A prosthetic hand bends at the wrist on this piece, which is locked straight and at 30 degrees either way. Measure from the pin's axis at mid-width: x forward, y along the pin, z up, in mm.

1. It turns on a fixed 4 mm pin between ears 24.6 apart.
2. A tongue 2.2 thick enters from the front, centred at z -7.1. Its edge stops at x 7.9 when locked and at x 11.9 when free.
3. Below z -1 there is room for y ±8.2, and for y ±12.3 only within x ±5.6 and down to z -6. A floor lies at z -13.4 within x ±8.6, and at z -10 beyond.
4. The hand's plate sits at z 6.5 on four M2.5 screws at x ±9, y ±5.2, which enter 4.5.
5. Leads with fitted plugs pass upward behind the pin and bow backward. They need a way 4 wide.
6. The lock bears 20.3 N m.
7. Yearly need: 300. Sweat reaches it.

The tongue has to meet the same shape at three angles, so the body is half a cylinder about the pin with three equal slots. A radius of 13 mm leaves 0.4 mm over the floor and 0.19 mm at the edge of its step, and the withdrawn tongue clears it.

Each slot is 2.26 mm high, 0.06 more than the tongue. Its mouth flares by 0.5 mm on each side. The lower lip is 9.6 mm in front of the pin and the upper one 11.8 mm, so the mouth finds the tongue from 3 degrees off with the hand tipped back, but only from 2.6 with it tipped forward.

The body is 16 mm wide. A narrower hub of 5 mm radius widens to 24 mm between the ears, for a long bearing on the pin. A lead slot 4.6 mm wide runs down through the middle and is open at the back, where the leads bow out.

That leaves 11.4 mm of width on the tongue. On the shorter slot face, 20.3 N m gives 20,300/8.3/(0.87 × 11.4) = 250 MPa. The piece is milled from 420 stainless and hardened against wear at the slots.

The model, in build123d:

```python
"""Rocker. Half a cylinder about the flexion pin, with a lock slot for each of the three positions. Its wire slot is open at the back, where the leads bow out."""

import math
from build123d import *

def toward(start, length, degrees):
    return start[0] + length * math.cos(math.radians(degrees)), start[1] + length * math.sin(math.radians(degrees))


def corners(x, y):
    return [(x, y), (-x, y), (-x, -y), (x, -y)]


RUN = 0.03
EDGE = 0.3  # lead-in chamfer
PITCH = {1.6: 0.35, 2: 0.4, 2.5: 0.45, 3: 0.5}
FLEX_Z = 47
FLEX_STEP = 30
FLEX_PIN = (4, 32)
SLIDE_Z = 37
SLIDE_T = 4
TONGUE_X = 7.9
TONGUE_T = 2.2
SLOT_FLARE = (0.5, 30)
TONGUE_PLAY = 0.06
ROCKER_R = 13
ROCKER_W = 16
ROCKER_HUB_W = 24
ROCKER_TOP = 6.5
EAR_R = 5
WIRE_SLOT = (22.4, 4.6, 2)
ROCKER_SCREWS = corners(9, 5.2)


def disc(at, d):
    return Face(Wire.make_circle(d / 2, Plane((*at, 0))))


def polygon(points):
    return Face(Wire.make_polygon([(*p, 0) for p in points]))


def band(circles):
    """The lines and arcs of a band wrapped anticlockwise round circles (x, y, r); r < 0 is a hollow, r = 0 a corner."""
    pairs = list(zip(circles, circles[1:] + circles[:1]))
    ways = [math.degrees(math.atan2(b[1] - a[1], b[0] - a[0]) - math.acos((a[2] - b[2]) / math.dist(a[:2], b[:2]))) for a, b in pairs]
    edges = []
    for k, (a, b) in enumerate(pairs):
        sweep = (ways[k] - ways[k - 1]) % 360 - 360 * (a[2] < 0)
        if a[2]:
            edges.append(Edge.make_three_point_arc(*(toward(a, a[2], ways[k - 1] + sweep * f) for f in (0, 0.5, 1))))
        edges.append(Edge.make_line(toward(a, a[2], ways[k]), toward(b, b[2], ways[k])))
    return edges


def wrapped(circles):
    return Face(Wire(band(list(circles))))


def oblong(x0, x1, y0, y1, r=0):
    return wrapped([(x0 + r, y0 + r, r), (x1 - r, y0 + r, r), (x1 - r, y1 - r, r), (x0 + r, y1 - r, r)])


def profile(points):
    """Half the section of a turned piece, as (radius, z); a third number chamfers that corner."""
    outline = []
    for before, here, after in zip(points[-1:] + points[:-1], points, points[1:] + points[:1]):
        outline += [tuple(h + (o - h) * here[2] / math.dist(here[:2], other[:2]) for h, o in zip(here[:2], other)) for other in (before, after)] if len(here) > 2 else [here]
    return Plane.XZ * polygon(outline)


def layer(faces, z0, z1, mode=Mode.ADD):
    """Extrudes sketches from z0 to z1."""
    extrude([Pos(0, 0, z0) * f for f in (faces if isinstance(faces, list) else [faces])], z1 - z0, dir=(0, 0, 1), mode=mode)


def across(faces, y0, y1, mode=Mode.ADD):
    """Extrudes sketches, drawn as x and height, from y0 to y1."""
    extrude([Pos(0, y0, 0) * (Plane.XZ * f) for f in (faces if isinstance(faces, list) else [faces])], y1 - y0, dir=(0, 1, 0), mode=mode)


def holes(mouths, way, d, depth, point=0, tap=False, sink=0.0, counterbore=None, lead=False):
    """Holes from their mouths along way: with a drill point of so many degrees, tapped blind over a deeper core hole, countersunk to a diameter, or counterbored (d, depth); lead chamfers the mouth."""
    top, edge = counterbore[1] if counterbore else 0, EDGE * lead
    wall = [(counterbore[0] / 2, 0), (counterbore[0] / 2, top)] if counterbore else []
    wall += [(sink / 2, top), (d / 2, top + (sink - d) / 2)] if sink else [(d / 2, top)]
    wall += [(d / 2, depth)] + ([((d - PITCH[d]) / 2, depth), ((d - PITCH[d]) / 2, depth + 2 * PITCH[d])] if tap else [])
    wall[:1] = [(wall[0][0] + edge, 0), (wall[0][0], edge)][:1 + lead]
    tip = wall[-1][1] + (wall[-1][0] / math.tan(math.radians((point or 140) / 2)) if point or tap else 0)
    tool = Solid.revolve(profile([(0, 0), *wall, (0, tip)]), 360, Axis.Z)
    add([Plane(m, z_dir=way).location * tool for m in mouths], mode=Mode.SUBTRACT)


DOWN = (0, 0, -1)
TO_GEAR = (0, -1, 0)
BACK = (-1, 0, 0)
CUT = Mode.SUBTRACT


def at_z(points, z):
    return [(p[0], p[1], z) for p in points]


def lock_slot():
    """The slot that the tongue fits, with a flared mouth that finds it from 2.6 degrees off either way."""
    middle, half, (flare, slope) = SLIDE_Z + SLIDE_T - TONGUE_T / 2 - FLEX_Z, (TONGUE_T + TONGUE_PLAY) / 2, SLOT_FLARE
    sides = []
    for way in (-1, 1):
        z = middle + way * (half + flare)
        rim = math.sqrt(ROCKER_R ** 2 - z ** 2), z
        sides.append([(TONGUE_X - 0.1, middle + way * half), toward(rim, -flare / math.sin(math.radians(slope)), way * slope), rim, (ROCKER_R + 1, z)])
    return polygon(sides[0] + sides[1][::-1]) + disc((TONGUE_X - 0.1, middle), 2 * half)


with BuildPart() as rocker:
    for radius, w in ((ROCKER_R, ROCKER_W), (EAR_R, ROCKER_HUB_W)):
        with BuildSketch(Plane.XZ):
            with BuildLine():
                Polyline((radius, 0), (radius, ROCKER_TOP), (-radius, ROCKER_TOP), (-radius, 0))
                ThreePointArc((-radius, 0), (0, -radius), (radius, 0))
            make_face()
        extrude(amount=w / 2, both=True)
    across([Rot(0, 0, k * FLEX_STEP) * lock_slot() for k in (-1, 0, 1)], -ROCKER_W / 2, ROCKER_W / 2, CUT)
    layer(oblong(-WIRE_SLOT[0] / 2, WIRE_SLOT[0] / 2, -WIRE_SLOT[1] / 2, WIRE_SLOT[1] / 2, 2.1), -ROCKER_R, ROCKER_TOP, CUT)
    extrude(Plane.YZ * oblong(-WIRE_SLOT[1] / 2, WIRE_SLOT[1] / 2, -ROCKER_R - 3, WIRE_SLOT[2], 2), ROCKER_R + 1, dir=BACK, mode=CUT)
    holes([(0, ROCKER_HUB_W / 2, 0)], TO_GEAR, FLEX_PIN[0] + RUN, ROCKER_HUB_W, lead=True)
    holes(at_z(ROCKER_SCREWS, ROCKER_TOP), DOWN, 2.5, 5.3, tap=True)

result = rocker.part
```
